The rod skewers a roast of up to 10 kg in a kettle grill and turns it. Positions are measured from the grill's centre along the rod. At the motor's end a tapered square socket, about 8.4 mm across flats where it drives, has its floor at −371 mm, and the rod is supported at −359 mm. A bushing carries the other side at +275.5 mm. Forks and bushing have 11.5 mm bores, slide on from the motor's end and are locked by hand screws. Outside the grill, a collar with 12 mm of M8 thread starts at +305 mm and has a 15 mm sleeve, bored 10 mm, pointing inward. A 6 mm wire arm and a handle with an M8 thread 18 mm deep follow it. The cook lifts with about 60 N at the handle. The rod meets fat, salt and 200 °C, and is washed. Output is 20,000 a year.

Over the 634 mm span, 98 N at the centre gives 15.5 N m. An 8 mm square bar fits the socket and sees 255 MPa when bent across its corners (about 300 when lifted), with 7.3 mm of sag. Soft mild steel would yield, so I use drawn C45. Sawn and turned to 706 mm, it is nickel and chrome plated against salt and fat.

The square runs the whole working length, so a screw on any flat locks a fork against sliding and turning. Its corners pass the 11.5 mm bores.

A 10 mm point pierces the meat and finds the socket.

At the other end, the corners are turned to 9.8 mm over 16 mm to enter the collar's sleeve. That seat takes the handle's bending past the 6.4 mm thread relief, the weakest section. The M8 stud is 30 mm long: 12 mm for the collar, 6 mm for the arm and 12 mm for the handle.

The part in CadQuery (millimetres):

```python
"""Spit rod. Along z, with the origin at the grill's centre."""

from math import sqrt
import cadquery as cq

RING_R = 275
RING_T = 1
WALL_R = RING_R + RING_T
BRACKET_REACH = 73
SPACER_L = 15
PLATE_T = 1.5
CLIP_PLAY = 0.4
UNIT_X = -(WALL_R + BRACKET_REACH + CLIP_PLAY + PLATE_T + SPACER_L)
SOCKET_FLOOR = -5
ROD = 8
ROD_R = 0.2
ROD_TIP, ROD_SHOULDER, ROD_POINT, ROD_TIP_D = UNIT_X + SOCKET_FLOOR, 305, 10, 1
STUD_D = 8
STUD_L = 30
STUD_RELIEF_D = 6.4
STUD_RELIEF_L = 2.5
SPIGOT_D, SPIGOT_L = 9.8, 16  # the collar's sleeve bears here and takes the handle's bending past the relief
BREAK = 0.5  # half the chamfer on the stud's end


def turned(profile):
    """A solid of revolution about z from (diameter, z) corners."""
    return (
        cq.Workplane("XZ")
        .polyline([(d / 2, z) for d, z in profile])
        .close()
        .revolve(360, (0, 0), (0, 1))
    )


corner, spigot, end = ROD * sqrt(2), ROD_SHOULDER - SPIGOT_L, ROD_SHOULDER + STUD_L
blank = turned([(0, ROD_TIP), (ROD_TIP_D, ROD_TIP), (corner, ROD_TIP + ROD_POINT), (corner, spigot - 1), (SPIGOT_D, spigot), (SPIGOT_D, end), (0, end)])
stud = turned([(0, ROD_SHOULDER), (STUD_RELIEF_D, ROD_SHOULDER), (STUD_RELIEF_D, ROD_SHOULDER + STUD_RELIEF_L), (STUD_D, ROD_SHOULDER + STUD_RELIEF_L),
               (STUD_D, end - 2 * BREAK), (STUD_D - 4 * BREAK, end), (0, end)])

result = (
    cq.Workplane("XY", origin=(0, 0, ROD_TIP))
    .rect(ROD, ROD)
    .extrude(ROD_SHOULDER - ROD_TIP)
    .edges("|Z")
    .fillet(ROD_R)
    .intersect(blank)
    .union(stud)
)
```
